- Upper shell of an aerial housing on a drone's front arm.
- Datum: the arm tube's axis; x runs outward from the middle of the housing, z up.
- Tube: carbon fibre, 27.9 mm across, running right through. A 6 mm hole on its top at x = -24 lets out the aerial's lead.
- Aerial: a flat strip 40 x 17 x 1.2 mm, 2 g, lying level above the tube with its middle at x = 0. Carbon spoils its signal, so its underside must stay at least 8 mm from the tube.
- Lower shell: 37 mm across and 78 mm long, meeting this one at z = 0. It drains the housing.
- Loads: wind and 3 g on the aerial only. Rain may enter.
- 24,000 a year.

Carbon would shield the aerial if it were used for the shell too, so this is moulded PC-ABS, which lets radio through.

The shell continues the lower one, 37 mm across and 78 mm long, and a hump rises from it to z = 25. With a 1.5 mm wall, the 1.2 mm aerial glued under the hump's roof has its underside at z = 22.3. That is 8.3 mm clear of the tube. The slope at the hump's inner end has its top edge at x = -22, so that inside, the roof is flat from x = -21.0 to 24.8, past both ends of the aerial. With that edge at x = -20, right above the aerial's inner end, the flat would start only at x = -19.0, and the aerial would run 0.4 mm into the slope. Hung that much lower it would be only 7.9 mm from the tube, short of the 8 mm it needs.

The end walls close in on the tube with a 28 mm bore, so the shell centres itself and has two rims to glue. Between them the round part stands 3 mm off the tube, and the lead from the hole at x = -24 has room to rise into the hump.

Two rows of seven small slots flank the aerial at y = ±12, outside its 17 mm width. Everything opens downward or straight up, so the mould needs no slides.

The part in build123d (millimetres):

```python
"""Fairing top."""

import math
from build123d import *

UP = Vector(0, 0, 1)
ALONG_X = Plane.YZ.location


def tan(angle):
    return math.tan(math.radians(angle))


def heading(bearing, rise=0):
    b, r = math.radians(bearing), math.radians(rise)
    return Vector(math.cos(r) * math.cos(b), math.cos(r) * math.sin(b), math.sin(r))


TUBE_D = 28
FAIRING_LENGTH = 78
FAIRING_R = 18.5
FAIRING_TOP = 25
FAIRING_WALL = 1.5
FAIRING_VENTS = 7
FORWARD = Plane.XZ.location


def rect(x0, x1, y0, y1):
    return [(x0, y0), (x1, y0), (x1, y1), (x0, y1)]


def centred(w, h, x=0, y=0):
    return rect(x - w / 2, x + w / 2, y - h / 2, y + h / 2)


def outline(points, r=0):
    """A closed sketch; a third number on a point rounds that corner, r rounds them all."""
    if sum(a[0] * b[1] - b[0] * a[1] for a, b in zip(points, [*points[1:], points[0]])) < 0:
        points = points[::-1]
    sketch = Face(Wire.make_polygon([p[:2] for p in points]))
    if r:
        sketch = sketch.fillet_2d(r, sketch.vertices())
    for x, y, radius in [p for p in points if len(p) == 3]:
        sketch = sketch.fillet_2d(radius, [min(sketch.vertices(), key=lambda v: math.hypot(v.X - x, v.Y - y))])
    return sketch


def prism(points, z0, z1, taper=0, r=0, at=Pos()):
    """An outline at z0, extruded to z1 and narrowing by its taper."""
    solid = Solid.extrude(outline(points, r), UP * (z1 - z0))
    if taper:
        sides = [face for face in solid.faces() if abs(face.normal_at().Z) < 0.5]
        solid = solid.draft(sides, Plane.XY, taper if z1 > z0 else -taper)
    return solid.move(at * Pos(0, 0, z0))


def turned(profile, at=Pos()):
    """A profile of (radius, z), revolved about z."""
    return Solid.revolve(outline(profile).move(FORWARD), 360, Axis.Z).move(at)


def post(d, z0, z1, taper=0, at=Pos()):
    """A round post, d across at z0 and narrowing toward z1."""
    return turned([(0, z0), (d / 2, z0), (d / 2 - abs(z1 - z0) * tan(taper), z1), (0, z1)], at)


def rounded_block(planes, radius, inset=0):
    """The body behind all planes with its edges rounded, or the room inside it at a wall of `inset`."""
    with BuildPart() as body:
        Box(1500, 1500, 1500)
        for plane in planes:
            split(bisect_by=plane.offset(-radius), keep=Keep.BOTTOM)
        offset(amount=radius - inset, kind=Kind.ARC)
    return body.part


def plane(x, y, z, bearing, rise):
    return Plane((x, y, z), z_dir=heading(bearing, rise))


def cut(*solids):
    add(list(solids), mode=Mode.SUBTRACT)


def above(z):
    return prism(centred(900, 900), z, z + 500)


def fairing_body(inset=0, hump=True):
    half, r = FAIRING_LENGTH / 2 - inset, FAIRING_R - inset
    with BuildPart() as body:
        add(turned([(0, -half), (r - 2.5, -half + 0.6), (r, -half + 12), (r, half - 8), (r - 1.5, half - 0.6), (0, half)], ALONG_X))
        if hump:
            faces = [plane(0, 0, FAIRING_TOP, 0, 90), plane(-22, 0, FAIRING_TOP, 180, 52), plane(26, 0, FAIRING_TOP, 0, 45), plane(0, 0, -10, 0, -90),  # inside, the roof is flat over the whole aerial
                     *[plane(0, s * (FAIRING_R - 0.3), 0, s * 90, 3) for s in (1, -1)], plane(-33, 0, 0, 180, 3), plane(35, 0, 0, 0, 3),
                     *[plane(-26, s * (FAIRING_R - 0.3), 0, s * 104, 3) for s in (1, -1)], *[plane(30, s * (FAIRING_R - 0.3), 0, s * 75, 3) for s in (1, -1)]]
            add(rounded_block(faces, 3, inset) & above(-1))
    return body.part


with BuildPart() as top:
    add(fairing_body() & above(0))
    cut(fairing_body(FAIRING_WALL), post(TUBE_D, -50, 50, at=ALONG_X))
    cut(*[prism(centred(3.4, 3, 3 + (k - FAIRING_VENTS // 2) * 5.6, s * 12), FAIRING_TOP + 1, FAIRING_TOP - 3, 2) for k in range(FAIRING_VENTS) for s in (1, -1)])

result = top.part
```
